Each wheel of a 50 kg robot is driven by a planetary gearmotor whose own bearings must not feel the wheel. Design the shaft between them. Distances run outward from the tub's side plate.

- The gearbox's 14 mm shaft, with a 5 mm key, ends at 23 mm. The gearbox's pilot has 0.3 mm of play in the housing: its shaft centres it in the axle before its screws are drawn tight, so that the two pairs of bearings don't fight.
- Two 6003 bearings (17 × 35 × 10) sit at 28 to 38 and 48 to 58 mm, with a loose spacer between their inner rings.
- The housing's bore is 31 mm up to 28 mm.
- The wheel's hub has a 15 mm bore with a 5 mm keyway, from 58 to 83 mm. A washer and an M12 lock nut clamp hub, spacer and inner rings together.
- A cap over the nut ends at 110 mm and is held by one M5 screw on the axis.
- Torque peaks at 18 N m. The tyre's middle is at 55 mm and takes 860 N in a drop; turning puts 77 N sideways at 110 mm radius.
- 400 a year, in spray and dust.

Everything sits on one line, so this is a turned shaft, 100 mm long, that steps down outward and is loaded from one end. At the inner end it is 26 mm thick and bored 14 mm to slip over the gearbox's shaft. A 3 mm relief at the socket's bottom gives the keyway broach room for its chips.

A 22.5 mm shoulder stops the first bearing. The 17 mm journal is 0.01 mm over size for a press fit, and ends 0.5 mm before the hub so that the nut clamps the rings and not the shaft. Then come 15 mm for the hub with an 18 mm key, an M12 thread behind a relief groove, and an M5 thread in the end.

The side force bends the 15 mm section with 8.5 N m, and the drop adds 860 N × 3 mm = 2.6 N m: together about 33 MPa before the key seat's notch. The key's flank sees 18 N m / 7.5 mm over 13 × 2 mm, about 92 MPa. 42CrMo4 bears both easily; it is blackened.

The model, in FreeCAD:

```python
"""Axle."""

from math import radians, tan
import FreeCAD as App
import Part
from FreeCAD import Vector

JOURNAL = 0.01
CORE = {3: 2.5, 4: 3.3, 5: 4.2, 6: 5, 8: 6.8}
PITCH = {3: 0.5, 4: 0.7, 5: 0.8, 6: 1, 8: 1.25}
X = Vector(1, 0, 0)
Z = Vector(0, 0, 1)


def contour(z, *steps, edge=0.5):
    """(radius, z) corners of a stepped shaft, from z through (diameter, end) steps, with its edges chamfered."""
    points = []
    sizes = [d for d, _ in steps]
    for (d, end), before, after in zip(steps, [0, *sizes], [*sizes[1:], 0]):
        a, b = (min(edge, max(d - beside, 0) / 4) for beside in (before, after))
        points += [(d / 2 - a, z)] * bool(a) + [(d / 2, z + a), (d / 2, end - b)] + [(d / 2 - b, end)] * bool(b)
        z = end
    return points


GEARBOX_SHAFT = 14
B6003 = (17, 35, 10)
HUB_BEARINGS = (28, 48)
HUB_SHOULDER = HUB_BEARINGS[1] + B6003[2]
WHEEL_SEAT = 15
WHEEL_NUT_Z = 83
AXLE_START, AXLE_END, SOCKET_END, AXLE_KEY, AXLE_KEY_Z = 2, 102, 24, (5, 18), 68.5
AXLE_RELIEF, SOCKET_RELIEF = (9.4, 3), (19.4, 3)
AXLE_OUTSIDE = contour(AXLE_START, (26, HUB_BEARINGS[0] - 2), (22.5, HUB_BEARINGS[0]), (B6003[0] + JOURNAL, HUB_SHOULDER - 0.5), (WHEEL_SEAT - 0.02, WHEEL_NUT_Z - AXLE_RELIEF[1]), (12, AXLE_END))
KEY_SEAT, KEY_WAY = {4: 2.5, 5: 3}, {4: 1.8, 5: 2.3}


def section(outside):
    """Half the section of a round piece, to revolve about z."""
    corners = [*outside, (0, outside[-1][1]), (0, outside[0][1]), outside[0]]
    return Part.Face(Part.makePolygon([Vector(r, 0, z) for r, z in corners]))


def drilled(d, depth):
    """The room that a drill leaves, down from z = 0, with its point."""
    return section([(0.01, -depth - d / 2 / tan(radians(59))), (d / 2, -depth), (d / 2, 0)]).revolve(Vector(), Z, 360)


def tapped(d, depth):
    """A blind tapped hole, down from z = 0."""
    thread = Part.makeCylinder(d / 2, depth, Vector(0, 0, -depth))
    return drilled(CORE[d], depth + 3 * PITCH[d]).fuse(thread).removeSplitter()


def key_seat(d, key, z):
    """The seat of a parallel key on the +x side of a shaft."""
    width, length = key
    x, r = d / 2 - KEY_SEAT[width], width / 2
    low, high = z - length / 2, z + length / 2
    a, b = Vector(x, -r, low + r), Vector(x, r, low + r)
    c, e = Vector(x, r, high - r), Vector(x, -r, high - r)
    slot = Part.Wire([
        Part.Arc(a, Vector(x, 0, low), b).toShape(),
        Part.LineSegment(b, c).toShape(),
        Part.Arc(c, Vector(x, 0, high), e).toShape(),
        Part.LineSegment(e, a).toShape(),
    ])
    return Part.Face(slot).extrude(X * width)


def key_way(d, width, z0, z1):
    return Part.makeBox(d / 2 + KEY_WAY[width], width, z1 - z0, Vector(0, -width / 2, z0))


axle = section(AXLE_OUTSIDE).revolve(Vector(), Z, 360)

relief_base = Vector(0, 0, WHEEL_NUT_Z - AXLE_RELIEF[1])
relief = Part.makeCylinder(7, AXLE_RELIEF[1], relief_base)
relief = relief.cut(Part.makeCylinder(AXLE_RELIEF[0] / 2, AXLE_RELIEF[1], relief_base))
axle = axle.cut(relief)

socket = drilled(GEARBOX_SHAFT, SOCKET_END - AXLE_START)
socket = socket.rotated(Vector(), X, 180).translated(Vector(0, 0, AXLE_START))
axle = axle.cut(socket)
axle = axle.cut(Part.makeCone(GEARBOX_SHAFT / 2 + 0.5, GEARBOX_SHAFT / 2 - 0.5, 1, Vector(0, 0, AXLE_START)))
axle = axle.cut(Part.makeCylinder(SOCKET_RELIEF[0] / 2, SOCKET_RELIEF[1], Vector(0, 0, SOCKET_END - SOCKET_RELIEF[1])))  # chip room for the broach
axle = axle.cut(key_way(GEARBOX_SHAFT, 5, AXLE_START, SOCKET_END - SOCKET_RELIEF[1]))
axle = axle.cut(key_seat(WHEEL_SEAT, AXLE_KEY, AXLE_KEY_Z))
axle = axle.cut(tapped(5, 10).translated(Vector(0, 0, AXLE_END)))

result = axle.removeSplitter()
Part.show(result)
```
